Design the pinion that drives a steering servo's output gear, which has 33 teeth of module 0.5 and a 4.5 mm face, at 11.2 mm centres and 3:1. At stall it passes on 0.29 N·m, with about 113 N between the teeth, while it turns on a greased 2 mm hardened pin. Heights from the output gear's underside: there is room along the pin from −0.15 to 7.5 mm, and a brass wheel with a 6 mm bore, which brings the torque, sits from 5.05 to 7.33 mm and must be fixed to the pinion. Production is 100,000 a year.

Three to one against 33 teeth means 11 teeth here. That few would be undercut at a 20° pressure angle, so I shift the profile by +0.4, which makes the tips 6.9 mm across. Each tooth works three times as often as the gear's, so the pinion is 42CrMo4, bought quenched and tempered, then turned, reamed, hobbed and blackened.

The teeth run the full 7.5 mm, which lets the hob pass straight through. Over the top 2.4 mm their tips are turned down to 6.06 mm. These stubs press into the wheel's 6 mm bore and bite, so the same teeth serve as drive and fastening. The step below them is the shoulder that the wheel seats on.

The bore is 2.03 mm and still runs free after pressing. It bears on the pin over its whole length, apart from a 0.3 mm lead-in. About 1.3 mm of steel remains between the bore and the tooth roots.

The part in build123d (millimetres):

```python
"""Third pinion, with its lower end at z = 0, which is 0.05 below the output gear's underside.

PINION_3_Z and WHEEL_3_Z are heights above the servo's underside.
"""

import math
from build123d import *

MESH_4 = (0.5, 11, 33, 11.2, 0.04)
PRESSURE_ANGLE, PINION_SHIFT, PINION_BACKLASH = 20, 0.4, 0.02
WHEEL_D_MAX = 17.4  # the output gear's tips are turned down to clear the cover


def involute(angle):
    return math.tan(angle) - angle


def pinion_cut(mesh):
    """Module, teeth, shift and backlash."""
    return mesh[0], mesh[1], PINION_SHIFT, PINION_BACKLASH


def tip_d(cut):
    return min(cut[0] * (cut[1] + 2 + 2 * cut[2]), WHEEL_D_MAX)


def pinion_d(mesh):
    return tip_d(pinion_cut(mesh))


LEAD_IN = 0.3
GEAR_BORE = 2.03
SPIGOT_GRIP = 0.06
WHEEL_3_Z = 32.05
WHEEL_3_BORE = 6
PINION_3_Z, PINION_3_L = 26.95, 7.5


def level(z):
    return Plane.XY.offset(z)


def mouth(d, x, z, way, size=LEAD_IN):
    """The lead-in of a bore on the centre line that runs from z up (way 1) or down (way -1)."""
    return Solid.make_cone(d / 2 + size, d / 2, size, Plane((x, 0, z), x_dir=(1, 0, 0), z_dir=(0, 0, way)))


def teeth(z, cut):
    """Involute teeth at height z, the first one on +X."""
    module, count, shift, backlash = cut
    pitch_r, alpha = module * count / 2, math.radians(PRESSURE_ANGLE)
    base_r, tip_r, root_r = pitch_r * math.cos(alpha), tip_d(cut) / 2, pitch_r - module * (1.25 - shift)
    thick = module * (math.pi / 2 + 2 * shift * math.tan(alpha)) - backlash

    def flank(r, tooth, side):
        roll = math.acos(min(base_r / r, 1))
        a = 2 * math.pi * tooth / count + side * (thick / 2 / pitch_r + involute(alpha) - involute(roll))
        return r * math.cos(a), r * math.sin(a)

    start_r = max(base_r, root_r)
    radii = (start_r, (start_r + tip_r) / 2, tip_r)
    edges = []
    for k in range(count):
        for side in (-1, 1):
            edges.append(Edge.make_three_point_arc(*(flank(r, k, side) for r in radii)))
            if start_r > root_r:
                edges.append(Edge.make_line(flank(root_r, k, side), flank(start_r, k, side)))
        edges.append(Edge.make_three_point_arc(*(flank(tip_r, k, side) for side in (-1, 0, 1))))
        edges.append(Edge.make_three_point_arc(flank(root_r, k, 1), flank(root_r, k + 0.5, 0), flank(root_r, k + 1, -1)))
    with BuildSketch(level(z)) as plan:
        make_face(edges)
    return plan.sketch


def half_section(points):
    """A turned piece's half section, from (radius, z) points."""
    with BuildSketch(Plane.XZ) as section:
        with BuildLine():
            Polyline(points, close=True)
        make_face()
    return section.sketch


SPIGOT_3 = (WHEEL_3_BORE + SPIGOT_GRIP, PINION_3_Z + PINION_3_L - WHEEL_3_Z)
mesh = MESH_4
length = PINION_3_L
bore = GEAR_BORE
lead = LEAD_IN
spigot = SPIGOT_3
on_top = True

tip_r = pinion_d(mesh) / 2
with BuildPart() as gear:
    extrude(teeth(0, pinion_cut(mesh)), length)
    if spigot:
        stub_r, spigot_l = spigot[0] / 2, spigot[1]
        waste = [(stub_r - lead, 0), (tip_r + 1, 0), (tip_r + 1, spigot_l), (stub_r, spigot_l), (stub_r, lead)]
        revolve(half_section([(r, length - z if on_top else z) for r, z in waste]), Axis.Z, mode=Mode.SUBTRACT)
    Hole(bore / 2)
    add(mouth(bore, 0, 0, 1, lead), mode=Mode.SUBTRACT)

result = gear.part
```
